A vibrating mesh disc turns water into mist on a window robot. This part holds the disc in the tank's front, keeps water behind it, and lets it vibrate.

Work from the floor of the tank's round cup. The cup is 6 mm deep and 19.2 mm across at its mouth. In its wall, on the side toward the glass, is a slot 3.2 mm wide that reaches 12 mm from the centre. A felt wick comes through the floor and touches the mesh.

The disc is 16 mm across and 0.6 mm thick. In use its back is 3.1 mm above the floor at the centre, tilted 15 degrees so that the mist goes toward the glass. A nozzle screwed on from outside presses its rim; the middle 12.4 mm must stay free.

It must not be possible to fit the part turned round. One per robot, 60,000 a year.

Holding, sealing and letting vibrate all call for a soft material that water doesn't harm, so the seat is pressed in silicone.

It is a ring 19 mm outside and 5.9 mm high, with a 12.4 mm bore that leaves the mesh free. A 16.2 mm pocket takes the disc.

The pocket's floor is a wedge, and it is moulded steeper and higher than the disc will lie: 18 degrees and 3.85 mm at the centre, against 15 degrees and 3.1 mm. The wedge is thin on one side and thick on the other, so an equal squeeze in millimetres would press unevenly. With these two planes it is squeezed by about 20% round most of the rim. At the outer edge of the thick side the ring's height cuts the wedge off, and the squeeze falls to about 12%.

A 3 mm key on the outside fits the cup's slot, so the wedge can only aim the mist at the glass.

The model, in FreeCAD:

```python
"""Atomiser seat."""

from math import radians, tan

import FreeCAD as App
import Part
from FreeCAD import Vector

DRAFT = 1
ATOMISER_D = 16
SEAT_D = 19
SEAT_L = 6
SEAT_BORE = 12.4
FREE_Z, FREE_TILT = 3.85, 18  # the mist is aimed at the glass; the wedge of silicone under the mesh is squeezed by 20%
SEAT_KEY = 3


def oblong_rounds(length, width, r, x=0, y=0):
    return [(x + i * (length / 2 - r), y + j * (width / 2 - r), r) for i, j in ((1, -1), (1, 1), (-1, 1), (-1, -1))]


def outline(rounds, z, grow=0):
    """A wire at height z round the four corner circles (x, y, radius) of an oblong, anticlockwise."""
    arcs = [
        Part.makeCircle(r + grow, Vector(x, y, z), Vector(0, 0, 1), start, start + 90)
        for (x, y, r), start in zip(rounds, (270, 0, 90, 180))
    ]
    edges = []
    for a, b in zip(arcs, arcs[1:] + arcs[:1]):
        edges += [a, Part.makeLine(a.Vertexes[-1].Point, b.Vertexes[0].Point)]
    return Part.Wire(edges)


def prism(rounds, z0, z1, grow=0, draft=DRAFT):
    """An outline at z0, drawn to z1 and narrowing by the draft."""
    narrowed = grow - abs(z1 - z0) * tan(radians(draft))
    return Part.makeLoft([outline(rounds, z0, grow), outline(rounds, z1, narrowed)], True, True)


pocket = Part.makeCylinder((ATOMISER_D + 0.2) / 2, 2 * SEAT_L)
above = Part.makeBox(40, 40, 40, Vector(-20, -20, 0))
above.Placement = App.Placement(Vector(0, 0, FREE_Z), App.Rotation(Vector(0, 1, 0), FREE_TILT)) * above.Placement
pocket = pocket.common(above)

seat = Part.makeCylinder(SEAT_D / 2, SEAT_L - 0.1)
seat = seat.cut(Part.makeCylinder(SEAT_BORE / 2, SEAT_L - 0.1))
key = prism(oblong_rounds(2.4, SEAT_KEY, 0.5, SEAT_D / 2 + 0.3), 0, SEAT_L - 0.1)  # key: the wedge goes in one way only
seat = seat.fuse(key).removeSplitter()
seat = seat.cut(pocket).removeSplitter()

result = seat
Part.show(result)
```
